A round punch slides 13 mm up and down in a guide and must not turn in it. We need the small piece that ties the two together.

Distances are from the punch's axis. The punch is 15.875 mm across and has a radial blind hole, 5.00 mm in diameter. The hole keeps its full diameter down to 1.53 mm from the axis and ends in a 118 degree drill cone. The guide's bore is 15.9 mm, with a slot 4 mm wide along the axis. On the way in, the piece passes along a groove of the same width whose floor is 9.7 mm from the axis.

A torque of 2.7 N m acts when the tool is adjusted. The piece runs in oil mist at up to 600 strokes a minute and must stay in the punch without further parts. 4,000 a year.

A pin with two flats does this. The round end grips the drilled hole, and the flats run in the slot. It is turned from O1 bar, the flats are milled, and it is hardened and ground.

- The shank is 5.02 mm, a press fit of 0.02 mm. A 0.4 mm chamfer leads it in and seats in the drill cone, which fixes its depth.
- At 8 mm long its outer end lies 9.3 mm from the axis. That puts 1.35 mm into the slot and clears the groove's floor by 0.4 mm.
- The flats are 3.8 mm apart, for 0.2 mm of play. They are 2.5 mm long and start 1.1 mm below the punch's surface, so no full-round part reaches the slot.
- The torque puts about 2,700 / 8.6 = 310 N on a flat. Over the 4.2 mm² that bears on the slot, less the end chamfer, that is 75 MPa, low for hardened steel.

The model, in build123d:

```python
"""Key. Z = 0 is its inner end, 1.3 mm from the punch's axis; Z points outward."""

from build123d import *

EDGE = 0.4  # broken edges
SLOT_W = 4
KEY_HOLE_D = 5
KEY_D, KEY_L, KEY_FLATS, KEY_FLAT_L = KEY_HOLE_D + 0.02, 8, SLOT_W - 0.2, 2.5
UP = (Align.CENTER, Align.CENTER, Align.MIN)
DOWN = (Align.CENTER, Align.CENTER, Align.MAX)


def rims(body, d):
    """The circular edges of one diameter, lowest first."""
    return body.edges().filter_by(GeomType.CIRCLE).filter_by(lambda e: abs(2 * e.radius - d) < 1e-3).sort_by(Axis.Z)


with BuildPart() as key:
    Cylinder(KEY_D / 2, KEY_L, align=UP)
    chamfer(rims(key, KEY_D), EDGE)
    with Locations((0, 0, KEY_L)), GridLocations(0, KEY_FLATS + KEY_D, 1, 2):
        Box(KEY_D, KEY_D, KEY_FLAT_L, align=DOWN, mode=Mode.SUBTRACT)

result = key.part
```
